This shaft carries the three-roller rotor of a peristaltic pump head and drives a second head stacked in front. Positions run along the axis from the rotor's mid-plane.

- Behind: the drive's 12 mm shaft ends at 29.5 mm, with a slot 3.2 mm wide and 6.5 mm deep. The head pulls straight off; the axes may be slightly offset.
- In front: the same slot, mouth at 21.5 mm, for the second head or a 3 mm key.
- Bearings: two bronze bushes, 12.7 mm bore, from 12.9 to 22.5 mm on each side, with loose 13.3 mm bore washers inboard.
- Rotor plates: two, 3 mm thick with 13 mm bores, inner faces 16.2 mm apart. They must run true.
- Rollers: 16 mm across, centred 15.7 mm from the axis.
- Load: 1.27 N m at 600 rpm, either way, and about 100 N sideways.
- Wiped with mild detergent.
- Yearly need: 2,000.

One piece has to centre the plates, run in the bushes and couple at both ends. It is turned from stainless 420, which stands wiping and can be hardened for the journals and tang. Journals and plate seats are ground in one holding, so the rollers run true to the bushes.

The 12.65 mm journals have 0.05 mm of play.  The plates slide over the journals and press onto 13.04 mm seats. Between them a 14.5 mm spacer, 16.2 mm long, sets their distance and clears the rollers by 15.7 − 8 − 7.25 = 0.45 mm. A grinding wheel can't leave a sharp corner: the radius it leaves, some 0.2 mm, would hold the plate about as far off the spacer's face. So each seat has a relief groove beside the spacer, 0.5 mm wide and 0.2 mm deep, which leaves 2.5 mm of seat to grip the plate.

The tang is 2.8 mm thick, so 0.4 mm of play in the slot takes up offset. It enters by 5.5 mm and stops 1 mm short of the floor. Twisting stress is about 1,270 / (0.28 × 11 × 2.8²) = 53 MPa. The tail is 11 mm across, so in a stacked head it clears the next 12.7 mm bush.

CAD program (OpenSCAD, mm):

```openscad
// Rotor shaft. The tang at -Z enters the drive; the slot at +Z takes the loading key or a second head's tang.

$fn = 96;

LEAD = 0.7;
SLOT_W = 3.2;
SLOT_DEPTH = 6.5;
ROOT_R = 0.5;
SLOT_BACK = 4.5;  // the slotted end lies this far behind the seats of a head's bosses, on the drive and on a head alike, so that heads stack
// the tang's play takes up the head's offset
TANG_T = 2.8;
TANG_L = 7;
TANG_IN = 5.5;
TAIL_D = 11;
COLLAR_D = 15;
RACE_H = 8;
SPLIT_Y = -25;
HUB_H = 21.5;
// inside the rotor
JOURNAL_D = 12.65;
PLATE_BORE = 13;
SPACER_D = 14.5;
PRESS = 0.04;
PLATE_T = 3;
PLATE_GAP = 2 * RACE_H + 0.2;
// the grinding wheel runs out here, so that the plates sit flat on the spacer
RELIEF_W = 0.5;
RELIEF_DEPTH = 0.2;
CHAMFER = 0.4;
eps = 0.01;

// A round body about Z, from its [radius, z] outline.
module turned(outline) {
    rotate_extrude() polygon(outline);
}

// A cut along X below z = 0, with the cutter's corner radius at its floor and a lead-in at its mouth.
module milled(width, depth) {
    rotate([90, 0, 90])
        linear_extrude(2 * COLLAR_D, center = true) {
            hull() {
                for (side = [-1, 1])
                    translate([side * (width / 2 - ROOT_R), ROOT_R - depth]) circle(ROOT_R);
                translate([-width / 2, -LEAD]) square([width, LEAD]);
            }
            polygon([
                [width / 2, -LEAD], [width / 2 + LEAD, 0], [width / 2 + LEAD, eps],
                [-width / 2 - LEAD, eps], [-width / 2 - LEAD, 0], [-width / 2, -LEAD]
            ]);
        }
}

// spacer, relief groove, plate seat and its lead-in
ROTOR_STEPS = [
    [SPACER_D / 2, PLATE_GAP / 2],
    [(PLATE_BORE + PRESS) / 2 - RELIEF_DEPTH, PLATE_GAP / 2],
    [(PLATE_BORE + PRESS) / 2 - RELIEF_DEPTH, PLATE_GAP / 2 + RELIEF_W],
    [(PLATE_BORE + PRESS) / 2, PLATE_GAP / 2 + RELIEF_W],
    [(PLATE_BORE + PRESS) / 2, PLATE_GAP / 2 + PLATE_T],
    [JOURNAL_D / 2, PLATE_GAP / 2 + PLATE_T + 1]
];
TANG_TIP = SPLIT_Y - SLOT_BACK - TANG_IN;
// it clears another head's bush
TAIL = [
    [TAIL_D / 2 - CHAMFER, TANG_TIP],
    [TAIL_D / 2, TANG_TIP + CHAMFER],
    [TAIL_D / 2, -HUB_H - 3],
    [JOURNAL_D / 2, -HUB_H - 1]
];

module shaft() {
    r = JOURNAL_D / 2;
    difference() {
        turned(concat(
            [[0, TANG_TIP]],
            TAIL,
            [for (i = [len(ROTOR_STEPS) - 1 : -1 : 0]) [ROTOR_STEPS[i][0], -ROTOR_STEPS[i][1]]],
            ROTOR_STEPS,
            [[r, HUB_H - CHAMFER], [r - CHAMFER, HUB_H], [0, HUB_H]]
        ));
        translate([0, 0, HUB_H]) milled(SLOT_W, SLOT_DEPTH);
        for (side = [-1, 1])
            translate([0, side * (TANG_T + SPACER_D) / 2, TANG_TIP])
                rotate([180, 0, 0]) milled(SPACER_D, TANG_L);
    }
}

shaft();
```
